An immersed coolant pump draws from above, through a 46 mm eye round its shaft. The turning shaft and impeller set the liquid spinning, and a vortex then pulls air down. Design the part that stops this; one goes on each side of the shaft.

Take the shaft axis and the tank lid's top face as datum, z up. Two legs stand either side of the axis, their flat sides at y ±21 mm. One spans x −50 to −36.5, the other starts at x 27.5 with a curved face, and its flat sides start at x 40. Each side offers M4 threads at x −43 and x 22, both at z −66. The one at x 22 is in a rib, 10 mm high, that reaches from the curved face in to x 17 and ends level with the legs' flat sides. The casing top with the eye lies at z −95. The liquid never falls below z −50, and the pump draws 2.4 L/s at full flow.

The pump passes a 126 mm hole when fitted. Loads are only the push of the liquid, which is coolant with grit. 20,000 a year.

A flat plate across both legs is enough: with one on each side, the liquid comes down a four-sided shaft, and its flat walls break the spin.

The plate is 98 mm long, so it laps both legs, and 29 mm high, from z −89.5 to z −60.5. Its top edge lies 10 mm under the lowest liquid, too shallow for the full 2.4 L/s, which needs a level nearer the lid. A slot of about 6 mm above the casing top lets a little more in. Its outer corners lie 54 mm from the axis, well inside the hole's 63 mm.

It is blanked and pierced from 2 mm DC01 strip, tumbled and painted against the coolant. The two 4.5 mm holes sit 9 mm above mid-height and keep at least 3.2 mm of metal to the edge, over one and a half thicknesses, so the punch doesn't bulge it. Being flat, the same piece fits either side.

The part in FreeCAD (millimetres):

```python
"""Baffle, drawn lying flat: x runs as on the pump, y points up the pump from the plate's mid-height (the pump's z -75), and z is the thickness."""

import FreeCAD as App
import Part
from FreeCAD import Vector

BAFFLE, BAFFLE_T, BAFFLE_Z = (98, 29, 1), 2, -75
BAFFLE_SCREWS = (22, -43)
BAFFLE_SCREW_Z = -66
BAFFLE_HOLES = [(x, BAFFLE_SCREW_Z - BAFFLE_Z) for x in BAFFLE_SCREWS]
CLEAR = {4: 4.5, 5: 5.5, 6: 6.6}
length, width, radius = BAFFLE
thickness = BAFFLE_T
holes = [(CLEAR[4], BAFFLE_HOLES)]

p = Part.makeBox(length, width, thickness, Vector(-length / 2, -width / 2, 0))
corners = [e for e in p.Edges if abs(e.CenterOfMass.z - thickness / 2) < 1e-6]
p = p.makeFillet(radius, corners)

for d, places in holes:
    for x, y in places:
        p = p.cut(Part.makeCylinder(d / 2, thickness + 2, Vector(x, y, -1)))

result = p
Part.show(result)
```
